Holds one end of the spindle on which a printer's filament spool turns. The other end stays free, so that spools slide on and off.

Datum: the spindle's axis, at the inner face of the frame.
- Two level frame profiles lie one on the other below it. Their slots, for M6 nuts, run 74 and 104 mm under the axis. Above them the frame is open, with 30 mm free behind.
- The spindle is a 20 mm bar, 123 mm long, with an M8 thread 16 deep in its end.
- The spool's middle is 87 mm from the frame's face. A full spool weighs 1 kg; it is 150 mm across.
- A deck lies 119 mm under the axis.
- The spindle must stay level enough for the spool not to creep off.
- Yearly need: 50.

A full spool pulls with 10 N at 87 mm, a moment of 870 N mm that tries to bend the bracket away from the frame. A flat plate can take that, so I cut it by laser from 6 mm 6061-T6 and anodise it black. No fold or weld is needed.

The outline is the tightest hull round two areas: an 18 mm radius about the spindle, and a foot 66 mm wide over both profiles. It ends 116 mm below the axis, 3 mm above the deck.

Two M6 screws, 44 mm apart, go in the upper slot and one in the lower. The 30 mm between the rows takes the moment with 870 / 30 = 29 N.

The weakest section is at the spindle's 9 mm hole, where 27 mm of width remain: 870 / (27 x 6² / 6) = 5.4 MPa. The spool dips by about 0.1 mm, so the spindle stays level. An M8 x 20 screw from behind enters its thread by 14 mm.

CAD program (FreeCAD, mm):

```python
"""Spool bracket. The origin is on the spindle."""

import math

import FreeCAD as App
import Part
from FreeCAD import Vector

CLEAR = {3: 3.4, 4: 4.5, 5: 5.5, 6: 6.6, 8: 9, 12: 13}  # clearance holes
Z_DECK_BAR = 505
Z_SILL = 535
SPOOL_Z = 609
SPOOL_BRACKET_T = 6
SPOOL_BRACKET_SCREWS = [(-22, Z_SILL - SPOOL_Z), (22, Z_SILL - SPOOL_Z), (0, Z_DECK_BAR - SPOOL_Z)]


def circles(points, d):
    """Cutters for holes through the bracket."""
    return [Part.makeCylinder(d / 2, SPOOL_BRACKET_T, Vector(x, y, 0)) for x, y in points]


def on_circle(centre, r, angle):
    return centre + Vector(r * math.cos(angle), r * math.sin(angle), 0)


# Centres of the rounded corners
boss_r = 18
corner_r = 5
x = 66 / 2 - corner_r
y_low = Z_DECK_BAR - SPOOL_Z - 12 + corner_r
y_high = Z_SILL - SPOOL_Z + 12 - corner_r

# Direction from the spindle to where the right flank touches the boss
tangent = math.atan2(y_high, x) + math.acos((boss_r - corner_r) / math.hypot(x, y_high))

# Outline, counterclockwise: centre, radius, start and end angle of each arc
arcs = [
    (Vector(x, y_low, 0), corner_r, -math.pi / 2, 0),
    (Vector(x, y_high, 0), corner_r, 0, tangent),
    (Vector(0, 0, 0), boss_r, tangent, math.pi - tangent),
    (Vector(-x, y_high, 0), corner_r, math.pi - tangent, math.pi),
    (Vector(-x, y_low, 0), corner_r, math.pi, 3 * math.pi / 2),
]
edges = []
for i, (centre, r, start, end) in enumerate(arcs):
    p1 = on_circle(centre, r, start)
    p2 = on_circle(centre, r, (start + end) / 2)
    p3 = on_circle(centre, r, end)
    edges.append(Part.Arc(p1, p2, p3).toShape())
    next_centre, next_r, next_start, _ = arcs[(i + 1) % len(arcs)]
    edges.append(Part.LineSegment(p3, on_circle(next_centre, next_r, next_start)).toShape())

bracket = Part.Face(Part.Wire(edges)).extrude(Vector(0, 0, SPOOL_BRACKET_T))
bracket = bracket.cut(circles([(0, 0)], CLEAR[8]) + circles(SPOOL_BRACKET_SCREWS, CLEAR[6]))

result = bracket
Part.show(result)
```
